Design the small connection piece between a motor's four leads and its four winding ends. Distances are from the motor's axis.

- Leads: 1.4 mm apart, with bared strands 0.4 mm thick, arriving radially from outside.
- Winding ends: 0.25 mm wire, arriving from both sides.
- Its outer part sits in a plastic cup, 6.4 mm wide and 1.3 mm high inside, that runs from 15.5 to 17.3 mm and is later filled with resin.
- Its inner part lies between two coils. The gap there is 5.2 mm wide at 13.9 mm and widens outward.
- Current 0.65 A a lead, surroundings up to 115 °C.
- The leads are soldered before the piece enters the cup, the winding ends after.
- Needed: 100,000 a year.

Two soldering steps at different times suggest two rows of holes. The lead holes, 0.6 mm wide, lie at 16.25 mm, inside the cup, where resin will grip the joints. The winding holes, 0.4 mm wide, lie at 14.85 mm, outside the cup's mouth, and stay within reach of the iron.

Each wire hooks into a hole of its own, so it holds its place while it is soldered. The rows have pitches of 1.4 and 1.1 mm, which leaves at least 0.7 mm between holes.

The board is routed from 0.6 mm FR4. That leaves 0.7 mm of the cup's height for strands and solder. It is 6.2 mm wide in the cup and narrows to 4.4 mm at its inner end, to stay clear of both coils. Corners are rounded at 0.5 mm.

Bare FR4 would connect nothing, so the board has 35 µm of copper on each face, which its 0.6 mm include. All eight holes are plated through and drawn at their finished sizes, with pads 0.4 mm wider than the holes on both faces. On the face where the strands lie, four tracks 0.5 mm wide each run from a lead hole to the winding hole opposite. The pads lie at least 0.3 mm apart. A track has about 2 mΩ when hot, so 0.65 A heats it with less than 1 mW.

The part in CadQuery (millimetres):

```python
"""Solder board."""

import cadquery as cq

LEAD_PITCH = 1.4
LEADS = [(k - 1.5) * LEAD_PITCH for k in range(4)]
BOARD_T, BOARD_W, BOARD_IN_W, BOARD_R = 0.6, 6.2, 4.4, 0.5  # it narrows between the two top coils
BOARD_IN, BOARD_SHOULDER, BOARD_OUT = 13.9, 15.7, 17.3
LEAD_HOLE = 0.6
LEAD_HOLE_R = 16.25
WINDING_HOLE, WINDING_HOLE_R, WINDING_PITCH = 0.4, 14.85, 1.1
WINDING_ENDS = [(k - 1.5) * WINDING_PITCH for k in range(4)]
COPPER_T, PAD_RING, TRACK_W = 0.035, 0.2, 0.5  # copper on each face, within the board's thickness; the pads' width round their holes
BOARD_HOLES = [(x, LEAD_HOLE_R, LEAD_HOLE) for x in LEADS] + [(x, WINDING_HOLE_R, WINDING_HOLE) for x in WINDING_ENDS]

half = [(BOARD_IN_W / 2, BOARD_IN), (BOARD_W / 2, BOARD_SHOULDER), (BOARD_W / 2, BOARD_OUT)]
board = (
    cq.Workplane("XY", origin=(0, 0, COPPER_T))
    .polyline(half + [(-x, y) for x, y in reversed(half)])
    .close()
    .extrude(BOARD_T - 2 * COPPER_T)
    .edges("|Z")
    .fillet(BOARD_R)
)

for x, y, hole in BOARD_HOLES:  # pads on both faces, joined by the holes' plating
    board = board.union(cq.Workplane("XY", origin=(x, y, 0)).circle(hole / 2 + PAD_RING).extrude(BOARD_T))

for lead, end in zip(LEADS, WINDING_ENDS):  # tracks on the face where the strands lie
    track = cq.Vector(end - lead, WINDING_HOLE_R - LEAD_HOLE_R, 0)
    plane = cq.Plane(origin=(lead, LEAD_HOLE_R, BOARD_T - COPPER_T), xDir=track, normal=(0, 0, 1))
    board = board.union(cq.Workplane(plane).box(track.Length, TRACK_W, COPPER_T, centered=(False, True, False)))

for x, y, hole in BOARD_HOLES:
    board = board.cut(cq.Workplane("XY", origin=(x, y, 0)).circle(hole / 2).extrude(BOARD_T))

result = board
```
